- Closes the rear end of a row of ten upright batteries, so that they can't shift lengthwise. It is set by hand to each row's real length and then locked.
- Datum: the rear face of the last battery in a nominal row of 650 mm, and the outer face of its lid. Rows vary by ±11 mm.
- It clamps to the inner face of a steel bar, 30 mm high, which lies 7 mm outside the lids. The bar's slot is 5.5 mm wide; its middle is 11 mm ahead of the rear face, with ±11 mm of travel.
- Foam on that bar ends 34 mm ahead of the rear face. A frame flange that lies against the bar's inner face starts 16 mm behind the rear face.
- A cushion 30 x 26 x 4 mm, squeezed by 1 mm, presses on the battery with 20 N. The lid is the outer 14 mm of the battery's 94 mm.
- The same part must fit rows on both sides of the cabinet.
- 4800 a year, indoors.

An angle does this job: one leg slides on the bar, the other reaches in behind the last battery. It is laser-cut from 2 mm galvanised sheet, bent once and tumbled, and needs no further coating indoors.

The sliding leg points forward, because only 16 mm is free behind the row. At the rear end of its travel the angle just reaches the frame flange; at the front end it stays 4 mm short of the foam. An M5 stud pressed into the leg, 14 mm from the cushion's seat, stands in the middle of the bar's slot when the row is nominal.

The arm reaches 42 mm in from the bar. That puts most of the cushion on the battery's case and the rest on its lid.

20 N acting 23 mm from the leg bends the 30 mm wide arm with 460 Nmm, about 23 MPa.

The stud sits at mid-height, so the part can be turned upside down for the other side.

The part in FreeCAD (millimetres):

```python
"""End stop. Angle that slides on the steel bar's inner face; it is pushed against the row's last battery and locked by its nut.

The origin is at mid-height on that inner face, 7 mm outside the lid, and on the cushion's seat, 3 mm behind the battery's rear face.
x points outward from the lid, y to the rear.
"""

import math

import FreeCAD as App
import Part
from FreeCAD import Vector

DECK_T = 2
RETAINER_H = 30
STOP_LEG, STOP_REACH, STOP_STUD = 22, 42, 14  # the end stop
RIGHT = Vector(1, 0, 0)
UP = Vector(0, 0, 1)


def bent(t, z):
    """The section of a folded sheet: its bend has an inner radius of t and an outer radius of 2 * t."""
    middle = Vector(-2 * t, -t, z)
    diagonal = Vector(math.sqrt(0.5), math.sqrt(0.5), 0)

    outer_leg = Vector(0, -STOP_LEG, z)
    outer_start = middle + Vector(2 * t, 0, 0)
    outer_end = middle + Vector(0, 2 * t, 0)
    outer_reach = Vector(-STOP_REACH, t, z)
    inner_reach = Vector(-STOP_REACH, 0, z)
    inner_start = middle + Vector(0, t, 0)
    inner_end = middle + Vector(t, 0, 0)
    inner_leg = Vector(-t, -STOP_LEG, z)

    edges = [
        Part.LineSegment(outer_leg, outer_start).toShape(),
        Part.Arc(outer_start, middle + diagonal * (2 * t), outer_end).toShape(),
        Part.LineSegment(outer_end, outer_reach).toShape(),
        Part.LineSegment(outer_reach, inner_reach).toShape(),
        Part.LineSegment(inner_reach, inner_start).toShape(),
        Part.Arc(inner_start, middle + diagonal * t, inner_end).toShape(),
        Part.LineSegment(inner_end, inner_leg).toShape(),
        Part.LineSegment(inner_leg, outer_leg).toShape(),
    ]
    return Part.Face(Part.Wire(edges))


stop = bent(DECK_T, -RETAINER_H / 2).extrude(UP * RETAINER_H)
stop = stop.cut(Part.makeCylinder(5 / 2, 8, Vector(0, -STOP_STUD, 0), -RIGHT))

result = stop
Part.show(result)
```
